The on-off switch of a toy remote sits on its circuit board, too deep for a finger, and needs a knob that brings it to the surface. With heights from the board's top and the origin under the lever, the switch's body ends at 4.5 mm and its lever, 2 mm along its 2 mm travel and 1.5 mm across, ends at 8.5 mm; the case's face lies from 7.6 to 9.6 mm, with a round-ended slot of 9.6 x 5 mm centred on the travel. Dirt shouldn't see an open slot in either position, the case drops over the knob blind at assembly, and 100,000 are made a year.

Three jobs stack up in one injection-moulded ABS piece: grip the lever, cover the slot, give the finger a hold.

The socket is 2.1 mm along the travel for the lever's 2 mm. A pointed crush rib on each of the two gripping faces, 0.1 mm high, 0.3 mm wide and 1 mm long, at the closed end, takes up the play, so switching has no slack. A plain 1.9 mm socket would squeeze lever and solid walls by 5%, roughly 200 N on each face of the lever, so at a friction of 0.2 it would take some 80 N to push the knob on and as much to shift it; with the ribs it takes about 5 N. Across the travel it is 2.1 mm wide for a 1.5 mm lever, which leaves the knob 0.3 mm either way to find the slot when the case comes down. A flared mouth starts it on the lever.

The knob has a 0.4 mm chamfer all round the top. A square edge would have only 0.25 mm to the slot on each side, so a knob that sits 0.3 mm off centre would land on the case. The chamfer makes that 0.65 mm, and some 10 N on the case then slides the knob across into the slot.

A plate of 12.6 x 6 mm, 1 mm thick, runs 0.15 mm under the case. With the slider at either end it still passes the slot's end by about 0.5 mm.

The knob, 6.2 x 4.6 mm, needs 8.2 mm of the 9.6 mm slot, so the switch's own stops end the travel. It stands 1 mm proud, with three 0.3 mm ridges across it for grip. The underside stays 0.3 mm off the switch.

The part in OpenSCAD (millimetres):

```openscad
// Power slider. Its origin lies on the board, under the lever.

$fn = 96;

DRAFT = 1;
CASE_WALL = 2;
CASE_FACE_Z = 32;
ROCKER_PROUD = 1;
SLIDER_SLOT = [9.6, 5];
SLIDER_KNOB = [6.2, 4.6];
SLIDER_TRAVEL = 2;
SLIDER_PLAY = 0.1;
SLIDER_RIB = [0.1, 0.3, 1];  // height, width and length of the crush ribs
SLIDER_LEAD_IN = 0.4;
PANEL_BOARD_Z = 20.8;
PANEL_BOARD_T = 1.6;
SLIDE_SIZE = [8.6, 4.4, 4.5];
SLIDE_LEVER = [2, 1.5, 4];
EPS = 0.01;

PANEL_BOARD_TOP = PANEL_BOARD_Z + PANEL_BOARD_T;
CASE_ROOF_Z = CASE_FACE_Z - CASE_WALL;

plate = CASE_ROOF_Z - 0.15 - PANEL_BOARD_TOP;
top = CASE_FACE_Z + ROCKER_PROUD - PANEL_BOARD_TOP;
seat = [SLIDE_LEVER[0] + SLIDER_PLAY, SLIDE_LEVER[1] + 0.6];
mouth = SLIDE_SIZE[2] + 0.3;
lever_top = SLIDE_SIZE[2] + SLIDE_LEVER[2];


// A rib or block that has the given size at z0 and narrows toward z1; its root runs on behind z0.
module rib(size, z0, z1, draft = 0.6, root = 0) {
    h = abs(z1 - z0);
    start = [for (v = size) v + 2 * root * tan(draft)];
    end = [for (v = size) v - 2 * h * tan(draft)];
    translate([0, 0, z0])
        mirror([0, 0, z1 < z0 ? 1 : 0])
            translate([0, 0, -root])
                linear_extrude(height = h + root, scale = [end[0] / start[0], end[1] / start[1]])
                    square(start, center = true);
}


// A bar with round ends, of the given size at z0, that narrows toward z1; its root runs on behind z0.
module stadium(x, y, size, z0, z1, draft = DRAFT, turn = 0, root = 0) {
    h = abs(z1 - z0);
    r = size[1] / 2;
    translate([x, y, z0])
        rotate(turn)
            mirror([0, 0, z1 < z0 ? 1 : 0])
                hull()
                    for (side = [-1, 1])
                        translate([side * (size[0] - size[1]) / 2, 0, -root])
                            cylinder(h = h + root, r1 = r + root * tan(draft), r2 = r - h * tan(draft));
}


module knob() {
    inset = (top - plate) * tan(DRAFT) + SLIDER_LEAD_IN;
    intersection() {
        stadium(0, 0, SLIDER_KNOB, plate, top + 1, root = EPS);
        // the chamfer leads the knob into the case's slot
        stadium(0, 0, [for (v = SLIDER_KNOB) v - 2 * inset], top, plate - 1, -atan(1 + tan(DRAFT)));
    }
}


module crush_ribs() {
    end = seat[0] / 2;
    high = SLIDER_RIB[0];
    wide = SLIDER_RIB[1];
    long = SLIDER_RIB[2];
    translate([0, 0, lever_top - long])
        linear_extrude(height = long + 0.1)
            for (side = [-1, 1])
                polygon([
                    [side * (end - high), 0],
                    [side * (end + high), -side * wide],
                    [side * (end + high), side * wide]
                ]);
}


union() {
    difference() {
        union() {
            stadium(0, 0, [SLIDER_SLOT[0] + SLIDER_TRAVEL + 1, SLIDER_SLOT[1] + 1], plate, plate - 1);
            knob();
            rib([4.4, 4.2], plate - 1, mouth, root = EPS);
            for (x = [-1.4, 0, 1.4])
                stadium(x, 0, [SLIDER_KNOB[1] - 1.4, 0.9], top, top + 0.3, 20, 90, root = EPS);
        }
        // it is pressed onto the lever's ends, with 0.3 to spare on either side across them
        rib(seat, 0, lever_top, 0);
        rib([for (v = seat) v + 2 * 0.3], mouth, mouth + 0.4 + EPS, atan(0.3 / 0.4), root = EPS);
    }
    crush_ribs();  // pointed crush ribs grip the lever; their roots run on into the walls
}
```
